A small electric motor lies across the flat top of a toy car's chassis and has to be held there firmly, without using its own threads.

Datum: the chassis top, directly below the motor's axis and midway along its can; x along the car, y along the motor's axis.

- Can: 24.4 mm diameter, 12.3 mm long, resting on the chassis.
- Chassis: M2 fixings at (15, 2.5) and (−15, −2.5), for screws 6 mm long into nuts that lie 3.4 to 5 mm below the top. The chassis ends at x 17.9.
- The motor must neither turn nor slide along its axis. A belt pulls its shaft with 0.49 N, 14 mm from the datum; motor torque is 1.0 mN m.
- Can diameters vary slightly, so the hold must not depend on an exact fit.
- Both end faces are free near the top of the can.
- Damp storage; children's hands.
- 50,000 a year.

The can varies a little, so I let the part spring. A strap of 0.4 mm DC01 steel arches over the motor with its crown 0.3 mm lower than the can's top. The two screws draw it down and squeeze the can on the chassis, which stops it from turning.

Friction alone might let the can creep along its axis. Two tabs at the crown, 4 mm wide and reaching 1.5 mm down, stand 12.8 mm apart around the 12.3 mm can.

The strap is 12 mm wide and 35.6 mm long, so its feet end 0.1 mm inside the chassis's end. Each foot has two slots, 3.2 × 2.2 mm, which let it shift as the arch is drawn tight. With slots at both y positions the strap fits either way round.

The blank is pierced and cut, then formed over a mandrel in a multi-slide press. Tumbling and nickel protect hands and steel.

CAD program (build123d, mm):

```python
"""Motor strap. An arch along y with its feet on z = 0, and a tab before and behind the can."""

from math import radians, tan
from build123d import *

PITCH = 5
HOLE_D = 2.2  # ISO 273 close clearance for M2
STRAP_T, STRAP_W, STRAP_R = 0.4, 12, 0.4
STRAP_SCREWS = 6 * PITCH
STRAP_L = 35.6
STRAP_CORNER = 0.5
STRAP_SQUEEZE = 0.3  # the arch is lower than the can, so that the screws draw it tight
CROWN_ANGLE, CROWN_R = 22, 1.5  # a kink on each side of the flat that carries the tabs
SLOT_L, SLOT_OUT = 3.2, 0.4  # the slots' middles lie outside the screws
TAB_W, TAB_DROP = 4, 1.5
MOTOR_D = 24.4
ARCH_R = MOTOR_D / 2  # seat of a 300 motor
ARCH_Z = ARCH_R - STRAP_SQUEEZE
CROWN_FLAT = (ARCH_R - CROWN_R) * tan(radians(CROWN_ANGLE / 2))
STRAP_LEG = ARCH_Z - STRAP_T - STRAP_R
STRAP_FOOT = STRAP_L / 2 - ARCH_R - STRAP_T - STRAP_R

crown = ARCH_Z + ARCH_R
with BuildPart() as strap:
    with BuildSketch(Plane.XZ):
        with BuildLine():
            flat = Line((0, crown), (CROWN_FLAT, crown))
            kink = JernArc(flat @ 1, flat % 1, CROWN_R, -CROWN_ANGLE)
            slope = Line(kink @ 1, kink @ 1 + kink % 1 * CROWN_FLAT)
            arch = JernArc(slope @ 1, slope % 1, ARCH_R, CROWN_ANGLE - 90)
            leg = Line(arch @ 1, arch @ 1 - Vector(0, STRAP_LEG))
            heel = JernArc(leg @ 1, leg % 1, STRAP_R + STRAP_T, 90)
            Line(heel @ 1, heel @ 1 + Vector(STRAP_FOOT, 0))
            offset(amount=STRAP_T, side=Side.LEFT)
        make_face()
    extrude(amount=STRAP_W / 2, both=True)
    fillet(strap.edges().filter_by(Axis.Z).group_by(Axis.X)[-1], STRAP_CORNER)
    with BuildSketch():
        with Locations((STRAP_SCREWS / 2 + SLOT_OUT, 0)), GridLocations(0, PITCH, 1, 2):
            SlotOverall(SLOT_L, HOLE_D)
    extrude(amount=STRAP_T, mode=Mode.SUBTRACT)
    mirror(about=Plane.YZ)
    with BuildSketch(Plane.YZ) as tabs:
        with Locations((0, crown - TAB_DROP)):
            Rectangle(STRAP_W + 2 * (STRAP_R + STRAP_T), TAB_DROP + STRAP_T, align=(Align.CENTER, Align.MIN))
        fillet(tabs.vertices().group_by(Axis.Y)[-1], STRAP_R + STRAP_T)
        with Locations((0, crown)):
            RectangleRounded(STRAP_W + 2 * STRAP_R, 2 * TAB_W, STRAP_R, align=(Align.CENTER, Align.MAX), mode=Mode.SUBTRACT)
    extrude(amount=TAB_W / 2, both=True)
    fillet(strap.edges(Select.LAST).filter_by(Axis.Y).group_by(Axis.Z)[0], STRAP_CORNER)

result = strap.part
```
